We need a strip that takes the knocks and scrapes at the nose of a robotic mower, so that the visible shell behind it does not. Heights are from the ground, Y from the middle.

The shell's skirt is a 3 mm HDPE wall. Its front face bows back from the middle by about 8 mm at Y ±125, and leans back by about 1 mm in 10 toward the top. Six holes of 4 mm go through it straight fore and aft, at height 58 and Y ±25, ±78 and ±125. The skirt's lower edge is at 42; from Y ±64 inward it rises to 48, which it keeps between Y ±32, to pass a ridge on the dock; the strip must leave that free. Above, the skirt turns inward at 82.

The mower weighs up to 10 kg and hits things at 22 m/min. Sun, frost and hosing are normal. It is not removed in service. Yearly need: 20,000.

The blow is ½ × 10 × 0.37² = 0.7 J, which a tough plastic strip can take. Plain PP turns brittle near 0 °C, so it must be an impact copolymer, which stays tough in frost. PP weathers well in black, and its pegs can be closed with heat, so no screws show or loosen.

The strip is 2.8 mm thick and follows the skirt's curve at a gap of 0.5 mm, so small errors in either curve do not hold it off. It runs from height 42 to 70 and out to Y ±153 at its foot, with the same rise in the middle as the skirt.

Six pegs of 3.8 mm go into the 4 mm holes with at most 0.1 mm to spare all round. That does for one peg of the middle pair but not for the other five: if the shrinkage of strip and shell strays by 0.2% each, they differ, counted from that peg, by 2 × 0.002 × 50 = 0.2 mm at the other middle peg and by 2 × 0.002 × 150 = 0.6 mm at the farthest. The shell's designer is therefore asked to keep the skirt's hole at Y 25 round and to make the other five slots, 4 mm high and 5.2 mm long sideways; heads 7 mm across still cover them. All six pegs point straight back, so the strip pushes on in one move and the mould opens along them without slides. They are moulded long and staked into heads 7 mm across and 1.7 thick, which bear on the back of the skirt's 3 mm wall. Fore and aft, that lies about 3.1 mm behind its face, and slightly more at the outer pegs, where the skirt bows back.

With plain pegs, and heads just clear of the wall, nothing would keep the 0.5 mm gap: the strip could slide about 0.6 mm fore and aft and would rattle. So each peg has a shoulder 7 mm across and 0.5 mm high at its root, and the heads are staked down onto the wall, which is held between the two.

CAD program (FreeCAD, mm):

```python
"""Bumper."""

import math
import FreeCAD as App
import Part
from FreeCAD import Vector

SKIRT_FOOT = 30  # the skirt's surface runs on to this height, below its edge
# the skirt's foot (x, y), its knee (x, y, z) and its step
STATIONS = [
    ((421, 0), (416, 0, 82), 0.9),
    ((421, 38), (416, 37, 82), 0.9),
    ((420, 74), (415, 72, 82), 0.9),
    ((417, 106), (412, 103, 82), 0.9),
    ((412, 133), (407, 129, 82), 0.9),
    ((404, 157), (399, 152, 82), 0.9),
    ((392, 176), (387, 170, 82), 0.9),
    ((377, 189), (373, 182, 82), 0.8),
    ((364, 196), (361, 189, 82), 0.5),
    ((349, 201), (347, 194, 82), 0),
    ((320, 207), (319, 201, 82), 0),
    ((290, 210), (290, 205, 80), 0),
    ((274, 211), (274, 207, 77), 0),
]


def spline_at(values, t):
    """The uniform cubic B-spline of values (numbers or vectors) at t."""
    i = min(max(int(t), 1), len(values) - 3)
    f = t - i
    a, b, c, d = values[i - 1:i + 3]
    return (a * (1 - f) ** 3 + b * (3 * f ** 3 - 6 * f * f + 4) + c * (-3 * f ** 3 + 3 * f * f + 3 * f + 1) + d * f ** 3) / 6


def other_side(p):
    return Vector(p.x, -p.y, p.z) if isinstance(p, Vector) else p


def refined(values, times=2):
    """Half of a symmetric loop, smoothed and with more points."""
    padded = [other_side(values[1]), *values, other_side(values[-2])]
    return [spline_at(padded, 1 + k / times) for k in range((len(values) - 1) * times + 1)]


def along(ring):
    padded = [other_side(ring[1]), *ring, other_side(ring[-2])]
    return [(b - a).normalize() for a, b in zip(padded, padded[2:])]


def inward(ring):
    return [Vector(-t.y, t.x, 0).normalize() for t in along(ring)]


def between(a, b, t):
    return a + (b - a) * t


FOOT = refined([Vector(s[0][0], s[0][1], SKIRT_FOOT) for s in STATIONS])
KNEE = refined([Vector(*s[1]) for s in STATIONS])
STEP = refined([s[2] for s in STATIONS])


def lean(height, angle):
    return abs(height) * math.tan(math.radians(angle))


def outline(points, x):
    """A closed outline through (y, z, corner radius), at x."""
    tips = [Vector(x, y, z) for y, z, r in points]
    corners = []
    for a, b, c, (_, _, r) in zip(tips[-1:] + tips, tips, tips[1:] + tips[:1], points):
        come, go = (b - a).normalize(), (c - b).normalize()
        turn = come.getAngle(go)
        run = r * math.tan(turn / 2)
        middle = b + (go - come).normalize() * (r / math.cos(turn / 2) - r)
        corners.append((b - come * run, middle, b + go * run))
    edges = []
    for here, there in zip(corners, corners[1:] + corners[:1]):
        edges.append(Part.Arc(*here).toShape())
        edges.append(Part.makeLine(here[-1], there[0]))
    return Part.Wire(edges)


def symmetric(half):
    return [*half, *((p[0], -p[1], *p[2:]) for p in half[::-1] if p[1])]


NOSE_EDGE = 42
BUMPER_HALF, BUMPER_TOP, BUMPER_WALL, BUMPER_PEG_HEIGHT, BUMPER_PEGS, BUMPER_PEG = 153, 70, 2.8, 58, (25, 78, 125), 4
BUMPER_GAP, STAKE_D, STAKE_HEIGHT, STAKE_AT = 0.5, 7, 1.7, (3.06, 3.07, 3.15)  # the pegs are heat-staked onto the skirt's back, which lies this far behind its face at each pair


def skirt_front(y, z):
    """How far forward the skirt's face stands."""
    line = [between(a, b, (z - a.z) / (b.z - a.z)) + n * -s for a, b, n, s in zip(FOOT, KNEE, inward(FOOT), STEP)]
    fine = refined(line[:20], 6)
    return next(between(a.x, b.x, (abs(y) - a.y) / (b.y - a.y)) for a, b in zip(fine, fine[1:]) if b.y > abs(y))


def bumper_slab(back, front):
    """What lies between two faces that follow the skirt at these distances."""
    ys = [k * 16.0 for k in range(-10, 11)]
    wires = []
    for z in (NOSE_EDGE - 5, BUMPER_TOP + 4):
        face = [Vector(skirt_front(y, z), y, z) for y in ys]
        rows = [[p + Vector(d, 0, 0) for p in face] for d in (back, front)]
        curves = []
        for row in rows:
            curve = Part.BSplineCurve()
            curve.interpolate(Points=row, Parameters=ys)
            curves.append(curve.toShape())
        a, b = rows
        wires.append(Part.Wire([curves[0], Part.makeLine(a[-1], b[-1]), curves[1], Part.makeLine(b[0], a[0])]))
    return Part.makeLoft(wires, True, True)


BUMPER_FACE = symmetric([(BUMPER_TOP, BUMPER_HALF - 6, 8), (NOSE_EDGE, BUMPER_HALF, 2), (NOSE_EDGE, 64, 30), (48, 32, 30)])  # (height, y)


def bumper_pegs(d, depth, angle=0.6):
    """Pegs that reach this far behind the skirt's face."""
    pegs = []
    for y in (*BUMPER_PEGS, *(-y for y in BUMPER_PEGS)):
        root = Vector(skirt_front(y, BUMPER_PEG_HEIGHT) + 2, y, BUMPER_PEG_HEIGHT)
        length = depth + 2
        if angle:
            pegs.append(Part.makeCone(d / 2 + lean(length, angle), d / 2, length, root, Vector(-1, 0, 0)))
        else:
            pegs.append(Part.makeCylinder(d / 2, length, root, Vector(-1, 0, 0)))
    return pegs


def bumper_strip():
    face = Part.Face(outline([(y, z, r) for z, y, r in BUMPER_FACE], 390))
    return bumper_slab(BUMPER_GAP, BUMPER_GAP + BUMPER_WALL).common(face.extrude(Vector(40, 0, 0)))


def make_bumper():
    shoulders = bumper_slab(0, BUMPER_GAP + 0.5)  # they keep the gap, and run on into the strip
    heads = [bumper_slab(-depth - STAKE_HEIGHT, -depth) for depth in STAKE_AT] * 2
    parts = bumper_pegs(BUMPER_PEG - 0.2, STAKE_AT[0] + STAKE_HEIGHT / 2)
    parts += [shoulder.common(shoulders) for shoulder in bumper_pegs(STAKE_D, 10, 0)]
    parts += [head.common(slab) for head, slab in zip(bumper_pegs(STAKE_D, 10, 0), heads)]
    return bumper_strip().multiFuse(parts).removeSplitter()


result = make_bumper()
Part.show(result)
```
